- Job: carries and drives the front end of a rubber track on a pool robot.
- Datum: wheel axis and the track's inner edge; distances run outward.
- Track: band's inner face at 64.1 mm radius; 40 teeth go round, each 4 mm thick, 6.5 mm high and 32 mm wide.
- Two 12-tooth pinions, module 2.25, 25 degrees, run inside the right-hand wheel (one part must serve both sides), 37.125 mm off its axis, from 1 to 18 mm. Their teeth narrow outward by a draft of 0.6 degrees. The wheel turns 12/45 as fast. Peak tooth force: 333 N.
- Fixed bush: 29 mm across at 0.8 mm, where its flange ends, and 28.5 mm at 25.2 mm. A keeper plate of 34 mm sits at 26 mm.
- Cover disc: seats at 32.8 mm; skirt 106.2 mm across, down to 25.3 mm, with a 107.1 mm bead from 27.4 to 28.3 mm. The room under it must flood and drain.
- Chassis rim ends 1.5 mm inside the datum.
- 26 rpm, gritty pool water. 120,000 a year.

Track drive, gear and bearing all meet in this wheel. Moulded as one piece they stay concentric without any fitting, and PP runs wet on a hard bush.

The pinions' ratio and offset call for 45 internal teeth. They are 21 mm deep and their gaps taper with the pinions, so the pinions' 17 mm always bear fully. Outside them stand 40 ribs, at their roots 3.4 mm thick at the outer end and 2.7 mm at the inner, between which the track's teeth drop with ample room for grit. Between the roots of gear and ribs about 2.3 mm of wall remains at the thinnest place.

A 2.5 mm web with eight low ribs joins the rim to the hub. The hub's bore is 29.3 mm, tapers with the bush and leaves 0.3 mm of play, so that sand washes out. End play is 0.5 mm.

Gear, track ribs and bore draw toward the inside, and the well for the cover draws outward. A lip 0.5 mm proud in the well catches the cover's bead. It must spring off the well's core once the other half of the mould has let go of the ribs. That stretches it by 0.9%, which PP bears, but a square back would stand 0.5 mm across the core's way and shear. So the back slopes at 45 degrees, from 28.4 mm at the well's wall to 28.9 mm at the lip's crest; the bead still catches, with 0.15 mm of play. Eight 6 mm holes through the web let the room behind it flood.

The model, in FreeCAD:

```python
"""Front wheel."""

import math
import FreeCAD as App
import Part
from FreeCAD import Vector

DRAFT = 0.6  # degrees, on every wall along a mould's pull
SLOPE = math.tan(math.radians(DRAFT))
WALL = 2.5
FRONT_R = 65.3
FRONT_TEETH = 40
BAND = 2.4
TOOTH_H = 6.5
DISC_Z = 32.8  # inner face of the wheel discs, from the track's inner edge
DISC_WELL_R = 53.6  # the front disc snaps in here
WHEEL_WEB_Z = 21
FRONT_HUB_L = 25.7
WEB_RIBS, FLOOD_D, FLOOD_R = 8, 6, 44  # holes between the ribs of the front wheel flood and drain the room under its disc
BUSH_D = 29
WET_PLAY = 0.3
MODULE = 2.25
PRESSURE_ANGLE = 25
RING_TEETH = 45
BACKLASH = 0.4


def polar(radius, degrees, z=0):
    return Vector(radius * math.cos(math.radians(degrees)), radius * math.sin(math.radians(degrees)), z)


def turned(profile):
    """Revolves a profile of (radius, height) about z."""
    points = [Vector(r, 0, z) for r, z in profile]
    face = Part.Face(Part.makePolygon(points + points[:1]))
    return face.revolve(Vector(0, 0, 0), Vector(0, 0, 1), 360)


def hole(d, mouth, bottom, lead=0.4):
    """A straight hole with a lead-in at its mouth."""
    way = math.copysign(1, bottom - mouth)
    return turned([(0, mouth), (d / 2 + lead, mouth), (d / 2, mouth + way * lead), (d / 2, bottom), (0, bottom)])


def drum(radius, teeth, width, depth):
    """A wheel's drum, with ribs between which the track's teeth lie. It narrows toward the chassis."""
    def section(z, less):
        tip, root = radius - BAND / 2 - less, radius - BAND / 2 - depth - less
        flank = lambda r, half: math.degrees((half - less) / r)
        corners = ((root, -flank(root, width / 2)), (tip, -flank(tip, width / 2 - 0.1)), (tip, flank(tip, width / 2 - 0.1)), (root, flank(root, width / 2)))
        points = [polar(r, (k + 0.5) * 360 / teeth + angle, z) for k in range(teeth) for r, angle in corners]
        return Part.makePolygon(points + points[:1])
    return Part.makeLoft([section(0, DISC_Z * SLOPE), section(DISC_Z, 0)], True, True)


def spline(points):
    curve = Part.BSplineCurve()
    curve.interpolate(Points=points, Parameters=[float(k) for k in range(len(points))])
    return curve.toShape()


def gear(teeth, tip, root, thicker, z0, z1):
    """Involute teeth that narrow by the draft from z0 to z1. tip and root are in modules from the pitch circle."""
    pitch = MODULE * teeth / 2
    base = pitch * math.cos(math.radians(PRESSURE_ANGLE))
    involute = lambda r: (lambda a: math.tan(a) - a)(math.acos(min(base / r, 1)))

    def section(z, less):
        radii = [pitch - root * MODULE + (root + tip) * MODULE * k / 4 - less for k in range(5)]
        half = [math.degrees((math.pi * MODULE / 2 + thicker - 2 * less) / (2 * pitch) + involute(pitch) - involute(r + less)) for r in radii]
        edges = []
        for k in range(teeth):
            middle = k * 360 / teeth
            up, down = ([polar(r, middle + s * a, z) for r, a in zip(radii, half)] for s in (-1, 1))
            after = polar(radii[0], middle + 360 / teeth - half[0], z)
            edges += [spline(up), Part.makeLine(up[-1], down[-1]), spline(down[::-1]), Part.makeLine(down[0], after)]
        return Part.Wire(edges)
    return Part.makeLoft([section(z0, 0), section(z1, abs(z1 - z0) * SLOPE)], True, True)


def web_ribs(z):
    """Ribs from the hub outward, with a draft of 2 degrees."""
    length, width, height = 34, 1.8, 2.4
    x0, x1 = 33 - length / 2, 33 + length / 2
    less = height * math.tan(math.radians(2))
    # a wedge narrows along y, so it is stood up along z
    rib = Part.makeWedge(x0, 0, -width / 2, -width / 2 + less, x0 + less, x1, height, width / 2, width / 2 - less, x1 - less)
    rib = rib.rotated(Vector(0, 0, 0), Vector(1, 0, 0), 90).translated(Vector(0, 0, z))
    return [rib.rotated(Vector(0, 0, 0), Vector(0, 0, 1), k * 360 / WEB_RIBS) for k in range(WEB_RIBS)]


def make_front_wheel():
    well, bore = DISC_WELL_R, BUSH_D / 2 + WET_PLAY / 2
    part = drum(FRONT_R, FRONT_TEETH, 3.4, TOOTH_H + 1.6)
    part = part.cut(gear(RING_TEETH, 1.2, 0.9, BACKLASH / 2, 0, WHEEL_WEB_Z))
    top = WHEEL_WEB_Z + WALL
    part = part.cut(turned([(0, top), (well - 0.06, top), (well, DISC_Z - 4.4), (well - 0.5, DISC_Z - 3.9), (well - 0.47, DISC_Z - 2), (well + 0.2, DISC_Z), (0, DISC_Z)]))  # the lip's back slopes at 45 degrees, so that it springs off the core
    part = part.fuse(turned([(0, 1), (bore + 2.4, 1), (bore + 2.7, top - 1), (bore + 2.5, FRONT_HUB_L), (0, FRONT_HUB_L)]))
    part = part.multiFuse(web_ribs(top - 0.5))
    flood = hole(FLOOD_D, top, WHEEL_WEB_Z)
    part = part.cut([flood.translated(polar(FLOOD_R, (k + 0.5) * 360 / WEB_RIBS)) for k in range(WEB_RIBS)])
    return part.cut(turned([(0, 0), (bore + 0.6, 1), (bore, 1.6), (bore - 24 * SLOPE, FRONT_HUB_L), (0, FRONT_HUB_L)]))


result = make_front_wheel()
Part.show(result)
```
